The job is to let a 210 mm globe turn on a fixed post, and to let a repairer lift the globe off and set it back blind. Heights are below the globe's centre.

- The post is ABS, 10.8 mm in diameter. A nylon washer, 11 x 15 x 1 mm, lies round it with its top at 104 mm.
- The globe has a 40 mm opening with a 45 degree seat, from 40 mm across at 99.1 mm to 46 mm at the outside. A lip runs up to 96.5 mm.
- Loads are 92 N along the axis and 20 N across it. The globe is turned slowly by hand, without lubricant, and should need well under 1 N at its equator.
- Seen from below, the piece should continue the globe's outline.
- One per globe, 50,000 a year.

Dry running on a plastic post and a nylon washer calls for acetal, which slides well without grease. The bush is moulded, and nothing on it is undercut.

The bore is 11.1 mm, for 0.3 mm of play, and 8 mm long, so 20 N across it presses with only about 0.2 MPa. The post keeps the washer centred, and a 15.6 mm pocket underneath takes it in with 0.3 mm to spare all round.

The globe sits on a 45 degree cone that matches its seat and ends at 45.6 mm across. The cone centres the globe, carries it by weight alone and lets go when it is lifted.

For setting it back, six ribs, 1.2 mm thick, rise above the cone to 96 mm below the centre. They stand 39.8 mm across at their foot and slope inward at 45 degrees, so they steer the 40 mm opening into place. Ribs do this with less material than a solid cone, which would sink as it cooled. The underside follows the globe's 105 mm radius.

CAD program (FreeCAD, mm):

```python
"""South bush. Turns on the post. The sphere sits on its cone and lifts off for lamp service; the ribs lead it back on"""

import FreeCAD as App
import Part
from FreeCAD import Vector
from math import radians, sqrt, tan

globe_r = 105
wall = 2
opening_d = 40
seat_d = 46
seat_z = -99.1
play = 0.3
south_boss_z = -109
collar_t = 2.5
washer_d = 15
washer_t = 1
collar_top = south_boss_z + collar_t
post_d = 10.8
shoulder_t = 1.5
washer_top = collar_top + shoulder_t + washer_t
hub_top, rib_count, rib_t = -96, 6, 1.2  # of the south bush


def height(r, x):
    """The height of a sphere of radius r, at x from its axis."""
    return sqrt(r * r - x * x)


bore, pocket, rim = (post_d + play) / 2, washer_d / 2 + play, seat_d / 2 - 0.2


def on_cone(r):
    return r, seat_z + opening_d / 2 - r


edge, heel = (rim, -height(globe_r, rim)), (pocket, -height(globe_r, pocket))
middle = (rim + pocket) / 2
crest, dish, root = on_cone(opening_d / 2 + 0.2), (rim - 2 * wall - 0.5, edge[1] + wall - 0.6), (bore + wall, washer_top + wall)

arc = Part.Arc(*[Vector(x, 0, z) for x, z in (edge, (middle, -height(globe_r, middle)), heel)]).toShape()
outline = Part.makePolygon([Vector(x, 0, z) for x, z in (
    heel,
    (pocket, washer_top),
    (bore, washer_top),
    (bore, hub_top),
    (bore + wall - 0.2, hub_top),
    root,
    dish,
    (crest[0] - 1.2, crest[1]),
    crest,
    on_cone(rim),
    edge,
)])
bush = Part.Face(Part.Wire([arc] + outline.Edges)).revolve(Vector(0, 0, 0), Vector(0, 0, 1), 360)
bush = bush.makeFillet(0.6, [
    e for e in bush.Edges if any(abs(e.CenterOfMass.z - z) < 0.01 for z in (root[1], dish[1]))
])

foot = crest[0] - 0.3, crest[1] - 1
rib = Part.Face(Part.makePolygon([Vector(x, -rib_t, z) for x, z in (
    (bore + 1, root[1] - 0.5), (dish[0], dish[1] - 0.5), foot, (foot[0], crest[1]),
    (foot[0] + crest[1] - hub_top, hub_top), (bore + 1, hub_top), (bore + 1, root[1] - 0.5),
)])).extrude(Vector(0, 2 * rib_t, 0))

# The ribs are rib_t thick at the root and narrow upwards, by 1 degree a side
foot_y = rib_t / 2 + (root[1] - washer_top) * tan(radians(1))
top_y = rib_t / 2 - (hub_top - root[1]) * tan(radians(1))
taper = Part.Face(Part.makePolygon([Vector(0, y, z) for y, z in (
    (-foot_y, washer_top), (foot_y, washer_top), (top_y, hub_top), (-top_y, hub_top), (-foot_y, washer_top),
)])).extrude(Vector(rim, 0, 0))
rib = rib.common(taper)

bush = bush.multiFuse([
    rib.rotated(Vector(0, 0, 0), Vector(0, 0, 1), i * 360 / rib_count) for i in range(rib_count)
])

result = bush.removeSplitter()
Part.show(result)
```
